- One of two uprights that carry a robot's shoulder and head above its base.
- Datum: the rail's foot; heights in mm along the rail, which leans forward 7°.
- Base bracket, on the inner side: M5 bolts at 24.2 and 58.4, 4 mm dowels at 8.1 and 74.6.
- Shoulder frame, on the outer side: M5 bolts at 536 and 560.2, 4 mm dowels at 523.9 and 572.3. It is lowered over the top from above.
- The two brackets' faces are 15 apart across the rail. Fore and aft there is room for 30.
- A cross brace is riveted to the front at 253.9, 302.3, 466.5 and 486.6, with 4 mm rivets.
- Bolts are driven from outside.
- Load: 50 N fore or aft at the screen's top, shared by both rails: 21 N m each at the upper base dowel.
- 4,000 a year.

The two brackets fix the width at 15 mm; bending wants depth. A tube of 15 × 25 × 1.5 mm in aluminium 6063-T6 has a section modulus of 711 mm³, so 21 N m gives 30 MPa. It only has to be sawn and drilled.

A bolt through both walls would crush the tube. The outer wall therefore has 8.1 mm holes for spacers that bear on the inner wall, and the bolt clamps that wall alone. At the top, the inner wall's holes take pressed-in nuts.

Reamed 3.98 mm holes hold the dowels, which set the rail's lean; bolts in clearance holes couldn't. All holes are made in one jig.

The top is cut at 45°, low on the outer side, to lead the shoulder frame on. Rivet holes go through both front and rear faces, so one rail fits either side of the robot.

CAD program (build123d, mm):

```python
"""Spine rail."""

import math
from build123d import *

X, Y, Z = Vector(1, 0, 0), Vector(0, 1, 0), Vector(0, 0, 1)
CLEAR = {2: 2.4, 2.5: 2.9, 2.9: 3.4, 3: 3.4, 3.5: 4, 4: 4.5, 5: 5.5}
CLINCH_HOLE = {3: 4.2, 4: 5.4, 5: 6.4}
LEAN = 7
RAIL = (15, 25, 1.5)
RAIL_Z = (86, 670)
RAIL_BOLTS = (110, 144, 618, 642)
SPACER_D = 8
RAIL_PINS = (94, 160, 606, 654)
RAIL_MITRE = 45
RAIL_PIN_HOLE = 3.98
RIVETS, RIVET_HOLE = (338, 386, 549, 569), 4.1  # upright heights above the floor, as in RAIL_Z, RAIL_BOLTS and RAIL_PINS; turned below into lengths along the rail from its foot


def peg(at, way, d, length, taper=0.0):
    plane = Plane(origin=at, z_dir=way)
    return Solid.make_cone(d / 2, d / 2 + taper * length, length, plane) if taper else Solid.make_cylinder(d / 2, length, plane)


def holes(places, way, d, length=8):
    """Holes through a sheet, centred on the points."""
    return [peg(Vector(at) - way * length / 2, way, d, length) for at in places]


RAIL_LENGTH = round((RAIL_Z[1] - RAIL_Z[0]) / math.cos(math.radians(LEAN)))
RAIL_HOLES, RAIL_PIN_HOLES, RAIL_RIVET_HOLES = ([(z - RAIL_Z[0]) / math.cos(math.radians(LEAN)) for z in heights] for heights in (RAIL_BOLTS, RAIL_PINS, RIVETS))
RAIL_BORES = [CLEAR[5], CLEAR[5], CLINCH_HOLE[5], CLINCH_HOLE[5]]  # in the inner wall: the upper bolts' nuts are clinched in it

width, depth, wall = RAIL
with BuildPart() as rail:
    with BuildSketch():
        Rectangle(width, depth)
        Rectangle(width - 2 * wall, depth - 2 * wall, mode=Mode.SUBTRACT)
    extrude(amount=RAIL_LENGTH + width)
    split(bisect_by=Plane((0, 0, RAIL_LENGTH), z_dir=Z.rotate(Axis.Y, RAIL_MITRE)), keep=Keep.BOTTOM)
    add([peg((0, 0, z), -X, d, width) for z, d in zip(RAIL_HOLES, RAIL_BORES)] + holes([(0, 0, z) for z in RAIL_PIN_HOLES], X, RAIL_PIN_HOLE, 2 * width), mode=Mode.SUBTRACT)
    add([peg((0, 0, z), X, SPACER_D + 0.1, width) for z in RAIL_HOLES], mode=Mode.SUBTRACT)
    add(holes([(0, 0, z) for z in RAIL_RIVET_HOLES], Y, RIVET_HOLE, 2 * depth), mode=Mode.SUBTRACT)  # through both faces, so that one rail serves either side

result = rail.part
```
